We need the piece that holds one motor and one rotor spindle of a small quadcopter at the right gear distance. Datum: rotor axis, x outward, z = 0 at the shell's lower seats.

- Motor: 8 mm can, 20 mm long, shaft down, axis at x = -14, face at z = 0. It goes in from above with a 4.4 mm pinion on its shaft.
- Rotor: 2 mm shaft in two bought bushes, 4 mm outside, 3 mm long with a 5 x 0.6 mm flange. The rotor's shoulders lie at z = 2.3 and 13.7; total end play 0.2 mm.
- Gear wheel: 24.9 mm across, z = -3.6 to -1.6.
- Shell: clamps between z = 0 and 1.2. Two 1.4 mm screws at 15.4 mm radius, ±45°; a 3 mm spigot at x = -24.07. Pod inside radius 17.1 mm.
- Loads: 8 mN m and 0.6 N lift, in damp air too.
- 400,000 a year.

The gear distance of 14 mm must hold in damp air, so I choose acetal, which hardly swells, and injection mould it. The motor's bore and the upper bush's bore are cored by the same mould half, which fixes their spacing.

The motor presses into a 7.9 mm bore, 7 mm long, in a sleeve with a wall of about 1 mm. A 5.6 mm hole in its floor lets the pinion through. The floor ends at z = -0.9, which leaves 0.7 mm over the wheel.

The bushes press into 3.9 mm bores at the two ends of a 5.8 mm tube. Their flanges seat at z = 3 and 13, which gives 0.1 mm to each shoulder of the rotor.

A 1.2 mm plate fills the clamping gap. It has two screw ears and a 3.06 mm tail hole for the spigot. Upright ribs about 0.9 mm thick tie sleeve, tube, ears and tail together, so the tooth force doesn't spread the axes.

The part in OpenSCAD (millimetres):

```openscad
// Carrier.

$fn = 96;
eps = 0.01;

ROTOR_PITCH = 150;
ARM = ROTOR_PITCH / sqrt(2);
WALL = 0.9;
DRAFT = 0.6;
POD_R = 18;
SMALL_CLEAR = 1.6;
// the carrier's ears over the pod's two screw wells
EAR_R = 15.4;
EAR_W = 2.9;
EAR_ANGLES = [-45, 45];
NECK_SCREW = 82;
SPIGOT_D = 3;
RIB = 0.9;
MODULE = 0.35;
PINION_TEETH = 10;
GEAR_TEETH = 70;
MOTOR_X = -MODULE * (PINION_TEETH + GEAR_TEETH) / 2;
MOTOR_D = 8;
PRESS = 0.1;
PLATE_T = 1.2;
MOTOR_FLOOR = 0.9;
MOTOR_SEAT = 7;
SLEEVE_TOP = 8;
PINION_PASS = 5.6;
WEB_HIGH = 8;
WEB_LOW = 3.2;
TUBE_D = 5.8;
TUBE_TOP = 13;
SKIRT_D = 7.2;
SKIRT_BORE = 5.4;
SKIRT_Z = 3;
BUSH_D = 4;
BUSH_L = 3;
BUSH_FLANGE_T = 0.6;
EARS = [for (a = EAR_ANGLES) EAR_R * [cos(a), sin(a)]];

tail = [NECK_SCREW - ARM, 0];
sleeve = MOTOR_D + 2 * WALL;
seat = BUSH_L - BUSH_FLANGE_T + 0.3;

// A round boss, d across at z0 and wider by its draft toward z1.
module peg(d, x, y, z0, z1, draft = DRAFT) {
    height = abs(z1 - z0);
    tip = d / 2;
    root = tip + height * tan(draft);
    translate([x, y, min(z0, z1)])
        cylinder(h = height, r1 = z0 < z1 ? tip : root, r2 = z0 < z1 ? root : tip);
}

// A rib, to size at its top z0 and wider by its draft down to z1.
module blade(x0, x1, y0, y1, z0, z1, draft = DRAFT) {
    d = (z0 - z1) * tan(draft);
    polyhedron(
        points = [
            [x0, y0, z0], [x1, y0, z0], [x1, y1, z0], [x0, y1, z0],
            [x0 - d, y0 - d, z1], [x1 + d, y0 - d, z1], [x1 + d, y1 + d, z1], [x0 - d, y1 + d, z1]
        ],
        faces = [
            [3, 2, 1, 0], [4, 5, 6, 7],
            [0, 1, 5, 4], [1, 2, 6, 5], [2, 3, 7, 6], [3, 0, 4, 7]
        ]
    );
}

module slot(p, q, width) {
    hull()
        for (c = [p, q])
            translate(c) circle(d = width);
}

module web() {
    intersection() {
        rotate([90, 0, 0])
            linear_extrude(2 * RIB, center = true)
                polygon([[2, PLATE_T], [EAR_R - 2, PLATE_T], [EAR_R - 2.1, WEB_LOW], [2, WEB_HIGH]]);
        blade(0, POD_R, -RIB / 2, RIB / 2, WEB_HIGH, PLATE_T);
    }
}

module plate() {
    linear_extrude(PLATE_T) {
        intersection() {
            for (ear = EARS) {
                slot([0, 0], ear, EAR_W);
                translate(ear) circle(SMALL_CLEAR / 2 + 1);
            }
            circle(POD_R - WALL - 0.15);
        }
        slot([MOTOR_X, 0], tail, 5);
        slot([MOTOR_X, 0], [0, 0], 4);
        circle(SKIRT_D / 2 + 0.3);
        translate([MOTOR_X, 0]) circle(sleeve / 2 + 0.3);
    }
}

// seat of the motor's 8 mm can, with its lead-in and the pinion's passage
module motor_bore() {
    r = (MOTOR_D - PRESS) / 2;
    mouth = r + (SLEEVE_TOP - MOTOR_SEAT) * tan(8);
    rotate_extrude()
        polygon([
            [0, -MOTOR_FLOOR - eps], [PINION_PASS / 2, -MOTOR_FLOOR - eps],
            [PINION_PASS / 2, 0], [r, 0], [r, MOTOR_SEAT],
            [mouth, SLEEVE_TOP], [mouth, SLEEVE_TOP + eps], [0, SLEEVE_TOP + eps]
        ]);
}

// skirt bore and the tube's bore, with a chamfered bush seat at each end
module tube_bore() {
    skirt = SKIRT_BORE / 2 + SKIRT_Z * tan(DRAFT);
    r = (BUSH_D - PRESS) / 2;
    mouth = r + 0.4 * tan(30);
    core = (BUSH_D - 0.6) / 2;
    rotate_extrude()
        polygon([
            [0, -eps], [skirt, -eps], [skirt, 0], [SKIRT_BORE / 2, SKIRT_Z],
            [mouth, SKIRT_Z], [r, SKIRT_Z + 0.4], [r, SKIRT_Z + seat],
            [core + seat * tan(DRAFT), SKIRT_Z + seat],
            [core + (TUBE_TOP - seat - SKIRT_Z) * tan(DRAFT), TUBE_TOP - seat],
            [r, TUBE_TOP - seat], [r, TUBE_TOP - 0.4], [mouth, TUBE_TOP],
            [mouth, TUBE_TOP + eps], [0, TUBE_TOP + eps]
        ]);
}

module plate_hole(p, r) {
    translate([p[0], p[1], -eps]) cylinder(h = PLATE_T + 2 * eps, r = r);
}

difference() {
    union() {
        plate();
        peg(sleeve, MOTOR_X, 0, SLEEVE_TOP, PLATE_T);
        peg(sleeve - 0.6, MOTOR_X, 0, -MOTOR_FLOOR, 0, 15);
        peg(TUBE_D, 0, 0, TUBE_TOP, PLATE_T);
        peg(SKIRT_D, 0, 0, SKIRT_Z + 1, PLATE_T);
        blade(MOTOR_X, 0, -RIB / 2, RIB / 2, SLEEVE_TOP - 1, PLATE_T);
        blade(tail[0] + 2.4, MOTOR_X, -RIB / 2, RIB / 2, WEB_LOW, PLATE_T);
        for (angle = EAR_ANGLES)
            rotate([0, 0, angle]) web();
    }
    translate([MOTOR_X, 0, 0]) motor_bore();
    tube_bore();
    for (ear = EARS)
        plate_hole(ear, SMALL_CLEAR / 2);
    plate_hole(tail, SPIGOT_D / 2 + 0.03);
}
```
